- Main half of a flat IV filter: takes liquid in, passes it through a membrane and sends it on. Bubbles must be visible.
- Datum: dish centre on the port axis; flow along +X, lid below.
- Inlet, mouth at X −21.4: female luer lock, Ø4.3, 6% taper, 7.5 mm deep or more, lugs 7.8 across.
- Outlet, tip at X +24.6: male luer lock, Ø3.96, 6%, tip 2.1 mm or more past its collar; two-start thread, pitch 2.5, crest 7, root 8.
- Membrane: Ø26.8 × 0.15, flat at X −11.7, sealed round its edge; liquid reaches its lower face first.
- Lid: acrylic disc Ø28.3 × 3.6, inner face 4.05 below the axis, closed for good.
- 3.1 bar; survives 9.3 bar.
- Moulds form a pitch of 0.3 × diameter at most.
- 1,000,000 a year.

The membrane needs liquid on its lower face while both ports lie above it. A slot beyond the membrane's flat therefore drops liquid past its edge, and two 0.4 mm steps stop the membrane sliding over that slot.

Clear acrylic shows bubbles and welds to the lid. The part is injection moulded; the mould opens along the ports so that the thread core can unscrew, and two slides form the dish.

Fourteen ribs, 0.8 wide at 1.65 pitch, carry the membrane and leave gaps of only 0.85 mm. The channels between them are 0.6 deep and end in a collector under the Ø1.5 riser. The panel is 2.9 mm thick, 2.3 over the channels.

The lid's bore is Ø28.0, so the lid has 0.15 mm a side to melt. About 1.8 mm of rim stands round it.

Pitch 2.5 needs Ø8.33 at our limit, so the thread's root opens from 8.0 to 8.35. It only clears the lugs.

CAD program (FreeCAD, mm):

```python
"""Filter body."""

import math
import FreeCAD as App
import Part
from FreeCAD import Vector

DRAFT = 1
SLOPE = math.tan(math.radians(DRAFT))
EDGE_R = 0.3
TAPER, TIP_D, MOUTH_D = 0.06, 3.96, 4.3
CONE_L = 8.4
CONE_EDGE_R = 0.2
ENTRY_L, ENTRY_W = 0.5, 0.25  # lead-in of the female mouths
LUG_D, LUG_W, LUG_T = 7.8, 3, 1.2
LUG_ROOT_R, LUG_FLANK = 3, 25  # the bearing flank is the thread's
THREAD_D = 8
THREAD_MOUTH_D = 8.35  # the root only clears the lugs; it is drafted out to the least core that forms this pitch
BORE_D, TIP_BORE_D = 1.6, 1.8
RIM_R, RIM_WALL = 15.85, 1.2
RIM_TOP, PANEL_Z, LAND_Z = 0.5, -0.4, -3.3
POCKET_R, POCKET_FLAT, COLLECTOR_X = 12, -10.2, -2.6
POCKET_DEPTH = 0.6
RIBS, RIB_PITCH, RIB_W, RIB_END_R, RIB_END_X = 14, 1.65, 0.8, 10.8, 10.4
INLET_D, INLET_END = 5.9, -10.7
INLET_X, INLET_FLOOR, INLET_MOUTH_D = -21.4, -11.8, 6.5
DROP_X, DROP_L, DROP_W = -12.4, 1, 2.6  # slot past the membrane's flat
DUCT_D, DUCT_X, DUCT_ROUND = 3.7, 9.4, 1.2
RISER_D, RISER_X = 1.5, 11.2
LOCK_D, LOCK_BACK, LOCK_FLOOR, LOCK_FACE = 10.4, 14.2, 16.2, 22.4
RIM_MID, OUTLET_TIP = RIM_R - RIM_WALL / 2, LOCK_FLOOR + CONE_L
MEMBRANE_R = 13.4
MEMBRANE_FLAT = -11.7
SEAT_PLAY, ROOM_DEPTH = 0.15, 0.75  # the room's wall centres the filter membrane
KEY_H, KEY_GAP = 0.4, 4  # a step each side of the drop keys its flat
ROOM_R, LEDGE_Z = MEMBRANE_R + SEAT_PLAY, LAND_Z - ROOM_DEPTH
LID_T = 3
LID_RING_H = 0.6
WELD_R = 14
TRAP_W = 0.3
PILOT_R = 14.4
PILOT_H = 0.5
LID_H = LID_T + LID_RING_H

X, Y, Z = Vector(1, 0, 0), Vector(0, 1, 0), Vector(0, 0, 1)


def male_r(length):
    """Radius of a male cone, so far from its tip."""
    return (TIP_D + TAPER * length) / 2


def female_r(depth):
    """Radius of a female cone, so far from its mouth."""
    return (MOUTH_D - TAPER * depth) / 2


def female(depth):
    """Half section of a female cone, as (radius, depth), from that depth out to its lead-in."""
    return [(female_r(depth), depth), (female_r(ENTRY_L), ENTRY_L), (female_r(0) + ENTRY_W, 0)]


def profile(points, up):
    """Face between X and up, with corners (x, height) or, if rounded, (x, height, radius)."""
    places = [X * p[0] + up * p[1] for p in points]
    corners = []
    for i, p in enumerate(places):
        if len(points[i]) == 2:
            corners.append([p])
            continue
        r = points[i][2]
        a = (places[i - 1] - p).normalize()
        b = (places[(i + 1) % len(places)] - p).normalize()
        half = a.getAngle(b) / 2
        setback = r / math.tan(half)
        middle = p + (a + b).normalize() * (r / math.sin(half) - r)
        corners.append([p + a * setback, middle, p + b * setback])
    edges = []
    for last, corner in zip(corners[-1:] + corners, corners):
        edges.append(Part.LineSegment(last[-1], corner[0]).toShape())
        if len(corner) == 3:
            edges.append(Part.Arc(*corner).toShape())
    return Part.Face(Part.Wire(edges))


def make_lugs():
    """The two lugs of a female luer lock."""
    crest = LUG_T - (LUG_D / 2 - LUG_ROOT_R) * math.tan(math.radians(LUG_FLANK))
    section = [(0, 0), (LUG_D / 2, 0), (LUG_D / 2, crest), (LUG_ROOT_R, LUG_T), (0, LUG_T)]
    disc = profile(section, Z).revolve(Vector(), Z, 360)
    return disc.common(Part.makeBox(LUG_W, 2 * LUG_D, LUG_D, Vector(-LUG_W / 2, -LUG_D, -LUG_D / 2)))


def make_duct(end, d):
    """A round-topped duct on the filter's panel, from its rounded end out to the rim."""
    r = d / 2
    left, right = Vector(end, -r, 0), Vector(end, r, 0)
    sides = Part.makePolygon([right, Vector(end, r, LAND_Z), Vector(end, -r, LAND_Z), left])
    arch = Part.Arc(left, Vector(end, 0, r), right).toShape()
    face = Part.Face(Part.Wire(sides.Edges + [arch]))
    duct = face.extrude(X * (math.copysign(RIM_MID, end) - end))
    edges = [e for e in duct.Edges
             if abs(e.CenterOfMass.x - end) < 0.01 and e.CenterOfMass.z > LAND_Z + 0.01]
    return duct.makeFillet(DUCT_ROUND, edges)


foot, inner = LEDGE_Z - LID_H, RIM_R - RIM_WALL
top = [(RIM_R - RIM_TOP * SLOPE, RIM_TOP, EDGE_R), (inner, RIM_TOP, EDGE_R), (inner - 0.2, PANEL_Z, EDGE_R)]
dish = [(0, foot), (RIM_R + foot * SLOPE, foot, EDGE_R), (RIM_R, 0), *top, (0, PANEL_Z)]
body = profile(dish, Z).revolve(Vector(), Z, 360)

# Inlet: female luer lock
body = body.fuse(make_duct(INLET_END, INLET_D))
body = body.fuse(Part.makeCone(INLET_MOUTH_D / 2, INLET_D / 2 + 0.1, -inner - INLET_X, Vector(INLET_X, 0, 0), X))
lugs = make_lugs()
lugs.Placement = App.Placement(Vector(INLET_X, 0, 0), App.Rotation(Y, 90))
body = body.fuse(lugs).removeSplitter()

# Outlet: male luer lock with a fixed collar
body = body.fuse(make_duct(DUCT_X, DUCT_D))
tip = (OUTLET_TIP, male_r(0), CONE_EDGE_R)
root = [(LOCK_FLOOR, male_r(CONE_L), EDGE_R), (LOCK_FLOOR, THREAD_D / 2, EDGE_R)]
shell = [(LOCK_FACE, LOCK_D / 2, EDGE_R), (LOCK_BACK, LOCK_D / 2, EDGE_R)]
outlet = [(LOCK_BACK, 0), (OUTLET_TIP, 0), tip, *root, (LOCK_FACE, THREAD_MOUTH_D / 2), *shell]
body = body.fuse(profile(outlet, Y).revolve(Vector(), X, 360)).removeSplitter()

# Room of the membrane with its key, the ledge, and the bore in which the lid is welded
root, step = (WELD_R, LEDGE_Z, TRAP_W), foot + PILOT_H
pilot = [(WELD_R + (LEDGE_Z - step) * SLOPE, step), (PILOT_R, step), (PILOT_R + PILOT_H * SLOPE, foot)]
seat = [(0, LAND_Z), (ROOM_R, LAND_Z), (ROOM_R + ROOM_DEPTH * SLOPE, LEDGE_Z), root, *pilot, (0, foot)]
body = body.cut(profile(seat, Z).revolve(Vector(), Z, 360))
key_z = LAND_Z - KEY_H
key = Part.makeCylinder(WELD_R, KEY_H, Vector(0, 0, key_z))
key = key.common(Part.makeBox(RIM_R + MEMBRANE_FLAT - SEAT_PLAY, 2 * RIM_R, KEY_H, Vector(-RIM_R, -RIM_R, key_z)))
key = key.cut(Part.makeBox(RIM_R, KEY_GAP, KEY_H, Vector(-RIM_R, -KEY_GAP / 2, key_z)))
body = body.fuse(key).removeSplitter()

# Channels and collector, between the ribs that carry the membrane
channels, collector = [
    Part.makeBox(2 * POCKET_R, width, POCKET_DEPTH, Vector(x, -width / 2, LAND_Z))
    for x, width in ((POCKET_FLAT, (RIBS - 1) * RIB_PITCH), (COLLECTOR_X, 3 * POCKET_R))
]
pocket = channels.fuse(collector).common(Part.makeCylinder(POCKET_R, POCKET_DEPTH, Vector(0, 0, LAND_Z)))
ribs = []
for k in range(RIBS):
    y = (k - (RIBS - 1) / 2) * RIB_PITCH
    end = min(math.sqrt(RIB_END_R**2 - y**2), RIB_END_X)
    low = Vector(end - RIB_W / 2, y - RIB_W / 2, LAND_Z)
    high = Vector(end - RIB_W / 2, y + RIB_W / 2, LAND_Z)
    sides = Part.makePolygon([high, Vector(-RIM_R, high.y, LAND_Z), Vector(-RIM_R, low.y, LAND_Z), low])
    nose = Part.Arc(low, Vector(end, y, LAND_Z), high).toShape()
    ribs.append(Part.Face(Part.Wire(sides.Edges + [nose])).extrude(Z * POCKET_DEPTH))
body = body.cut(pocket.cut(ribs).removeSplitter())

# Bores of the ports; a drop to the room under the membrane, a riser from the collector
inlet = [(INLET_X, 0), (INLET_FLOOR, 0), *[(INLET_X + depth, r) for r, depth in female(INLET_FLOOR - INLET_X)]]
body = body.cut(profile(inlet, Y).revolve(Vector(), X, 360))
body = body.cut(Part.makeCone(BORE_D / 2, TIP_BORE_D / 2, OUTLET_TIP - RISER_X, Vector(RISER_X, 0, 0), X))

height, shrink = -LAND_Z, -LAND_Z * SLOPE
r, y = DROP_L / 2, (DROP_W - DROP_L) / 2
round_end = Part.makeCone(r, r - shrink, height, Vector(DROP_X, y, LAND_Z), Z, 180)
other_end = round_end.rotated(Vector(DROP_X, 0, 0), Z, 180)
section = Part.makePolygon([
    Vector(DROP_X - r, -y, LAND_Z),
    Vector(DROP_X + r, -y, LAND_Z),
    Vector(DROP_X + r - shrink, -y, 0),
    Vector(DROP_X - r + shrink, -y, 0),
    Vector(DROP_X - r, -y, LAND_Z),
])
drop = Part.Face(section).extrude(Y * (2 * y)).fuse([round_end, other_end]).removeSplitter()
riser = Part.makeCone(RISER_D / 2, RISER_D / 2 - shrink, height, Vector(RISER_X, 0, LAND_Z), Z)
body = body.cut(drop).cut(riser)

result = body.removeSplitter()
Part.show(result)
```
